Each push arm of a 29 t bulldozer turns on one of these, which sticks out sideways from the track frame. Its foot stands on the frame's wall and is welded into a 40 mm doubler plate with a 200.4 mm bore. The arm's spherical bearing has an 80 mm bore and an inner ring 75 mm wide, centred 450 mm from the wall; a 100 mm washer with a 22 mm hole keeps the ring on. The arm must also lean by some degrees without touching. When the blade catches a rock at one corner, that arm pushes with 260 kN across the axis. It works in sand and sea water, and six are made a year.

This is a cantilever, so it is thickest at the wall and tapers with the bending moment. It is turned from 42CrMo4 bar in two chuckings. This steel cracks if it is welded cold, so the foot is heated to 300 °C first, welded with low-hydrogen filler and left to cool slowly under a blanket.

The foot is 200 mm in diameter for the first 180 mm. At the doubler's face, 410 mm from the load, 260 kN gives 107 kN m, or 136 MPa. Beyond the foot it tapers to 130 mm at 380 mm out, then faster to 103 mm at the journal's shoulder, which leaves the arm room to lean.

The journal is 79.9 mm, so the bearing slides on by hand. It is 83.5 mm long, for the bearing and an 8 mm spacer behind it, and the washer leaves them 0.5 mm of play. With the bearing straight against the shoulder, the load would have a lever of 37.75 mm there and give 196 MPa. But even a 1 mm radius, the most that the bearing's own chamfer clears, raises that 2.9 times, to 570 MPa, and tempered bar of this size yields at 500 MPa. So the shoulder stands 8 mm nearer the wall and has a 6 mm radius. Where the radius runs into the journal, the lever is 39.75 mm and gives 206 MPa, which the radius raises 1.8 times, to about 370 MPa. That is the highest stress in the piece and the reason for alloy steel.

The spacer is asked of the push arm's designer: a loose ring, 80 mm in the bore, 100 mm outside and 8 mm thick, with a 6.5 mm chamfer over the radius. It goes on before the arm, chamfer to the wall. It must be tempered 42CrMo4 too, because the bearing's inner ring is only 87 mm across its face and presses inside the spacer's seat, which starts at 93 mm. An M20 thread, 40 mm deep, in the end holds the washer.

The part in FreeCAD (millimetres):

```python
"""Trunnion. From the frame's side on z = 0 out to the push arm's ball."""

import FreeCAD as App
import Part
from FreeCAD import Vector

THREAD_PITCH = {3: 0.5, 6: 1, 8: 1.25, 10: 1, 12: 1.75, 14: 1.5, 16: 2, 20: 2.5, 24: 3}
RUN = 0.1
END_PLAY = 0.5
TRUNNION_BALL = (80, 130, 75, 50, 115)  # ISO 12240-1 GE80FW
TRACK_X = 1100
FRAME_HALF = 150
ARM_X = 1700
SPACER_T, SHOULDER_R = 8, 6  # a loose ring behind the bearing, whose 6.5 mm chamfer clears the shoulder's radius


def tapped(shape, z, d, depth):
    """Blind tapped hole down from the face at z, drilled three pitches deeper."""
    pitch = THREAD_PITCH[d]
    face, down = Vector(0, 0, z), Vector(0, 0, -1)
    shape = shape.cut(Part.makeCylinder(d / 2, depth, face, down))
    return shape.cut(Part.makeCylinder((d - pitch) / 2, depth + 3 * pitch, face, down))


def turned(*profile):
    """Revolves corners (radius, z) about z."""
    points = [Vector(x, 0, z) for x, z in profile]
    face = Part.Face(Part.makePolygon(points + points[:1]))
    return face.revolve(Vector(0, 0, 0), Vector(0, 0, 1), 360)


middle, half, r = ARM_X - TRACK_X - FRAME_HALF, (TRUNNION_BALL[2] + END_PLAY) / 2, (TRUNNION_BALL[0] - RUN) / 2
shoulder = middle - half - SPACER_T
stub = turned((0, 0), (100, 0), (100, 180), (65, middle - 70), (51.5, shoulder), (r, shoulder), (r, middle + half - 2), (r - 1, middle + half), (0, middle + half))
corner = [
    e for e in stub.Edges
    if isinstance(e.Curve, Part.Circle)
    and abs(e.Curve.Radius - r) < 1e-4
    and abs(e.Curve.Center.z - shoulder) < 1e-4
]
stub = stub.makeFillet(SHOULDER_R, corner)
stub = tapped(stub, middle + half, 20, 40)

result = stub
Part.show(result)
```
